A butterfly valve for DN50 water pipes needs one part that seals its disc, seals both pipe joints without loose gaskets, and keeps water off the cast iron body. Measured from the centre of the valve, the one-piece body has a 64 mm bore, 84 mm recesses from 18 mm outward, end faces at 21.5 mm where the flat pipe flanges bolt up, and 15 mm stem bores that are free to 33.5 mm. Inside turns a disc with a spherical rim 55.2 mm across and flat hub ends, 18.5 mm wide, at 26 mm; its stem, 14 mm thick above and 10 mm below, is pushed in from the top. The water is at 5 to 85 °C and 16 bar, with tests at 17.6 bar on the shut disc and 24 bar on the shell; the seal must last 400,000 cycles, and we need 3,000 a year.

Seat, gasket and lining in one piece call for rubber. I transfer mould it in EPDM, which suits hot water and folds, so the 84 mm flanges pass through the 64 mm bore.

The liner's bore is 54 mm, so the disc squeezes its 5 mm wall by 0.6 mm. Flats 25.1 mm from the centre press on the hub ends by 0.9 mm; at 19.9 mm wide they cover the whole end. The stem holes are 13 and 9 mm, 1 mm under the stem, and grip it. The upper one widens at the top to lead the stem in. Collars reach 1.3 mm into the stem bores and key the liner in place.

Each flange is 4.5 mm thick in a 3.5 mm recess, so the pipe squeezes it by 1 mm. The lip inside it lies 0.2 mm below the body's face, clear of that squeeze. The mould parts 12 mm off the middle, so flash misses the disc's rim.

The model, in CadQuery:

```python
"""Liner, drawn about the valve's centre: y runs up the stem, z along the pipe."""

import math
import cadquery as cq

FACE = 21.5  # half of 43 face to face, EN 558 series 20
SEAT_D, RECESS_D, RECESS_HALF = 64, 84, 18  # the liner's bed
COLLAR_D = 15
BORE_R, MOUTH_R, LIP_R, LINER_HALF, LIP_HALF = 27, 28, 31.5, 22.5, 21.3  # it stands proud of both faces and is the gasket
LAND_HALF, COLLAR_END = 12, 33.3  # the plain bore that the disc seals on, and the collars round the stem
HUB_SQUEEZE = 0.9
STEM_SQUEEZE = 0.5
HUB_END = 26
STEM_D = 14
FOOT_D = 10


def lean(degrees):
    return math.tan(math.radians(degrees))


# as moulded, without the dents that disc and stem press into it
flat = HUB_END - HUB_SQUEEZE
half = [(BORE_R, LAND_HALF), (MOUTH_R, LIP_HALF), (LIP_R, LIP_HALF), (LIP_R + 0.3, LINER_HALF), (RECESS_D / 2, LINER_HALF), (RECESS_D / 2, RECESS_HALF), (SEAT_D / 2, RECESS_HALF)]
outline = [(r, -z) for r, z in half] + half[::-1]
section = (
    cq.Sketch()
    .polygon(outline + outline[:1])
    .vertices(cq.selectors.BoxSelector((MOUTH_R - 0.01, -LINER_HALF, -1), (MOUTH_R + 0.01, LINER_HALF, 1)))
    .fillet(1.8)
    .reset()
    .vertices(">Y or <Y")
    .fillet(0.8)
    .reset()
)
liner = cq.Workplane("XZ").placeSketch(section).revolve(360, (0, 0, 0), (0, 1, 0))

# the hub's ends seal on them
pads = (
    cq.Workplane("YZ")
    .polyline([(flat, -LAND_HALF), (MOUTH_R + 1, -20), (MOUTH_R + 1, 20), (flat, LAND_HALF)])
    .close()
    .extrude(MOUTH_R, both=True)
    .mirror("XZ", union=True)
    .intersect(cq.Workplane("XY").circle(MOUTH_R + 0.5).extrude(FACE, both=True))
)
liner = liner.union(pads)

for side, stem in ((1, STEM_D), (-1, FOOT_D)):
    # collars key it in the stem bores, and undersized holes grip the stem
    collar = (
        cq.Workplane("XY")
        .polyline([(0, side * MOUTH_R), (COLLAR_D / 2, side * MOUTH_R), (COLLAR_D / 2, side * COLLAR_END), (0, side * COLLAR_END)])
        .close()
        .revolve(360, (0, 0, 0), (0, 1, 0))
    )
    grip = stem / 2 - STEM_SQUEEZE
    hole = (
        cq.Workplane("XY")
        .polyline([
            (0, 0),
            (grip, 0),
            (grip, side * (COLLAR_END - STEM_SQUEEZE / lean(8))),
            (stem / 2, side * COLLAR_END),
            (0, side * COLLAR_END),
        ])
        .close()
        .revolve(360, (0, 0, 0), (0, 1, 0))
    )
    liner = liner.union(collar).cut(hole)

result = liner
```
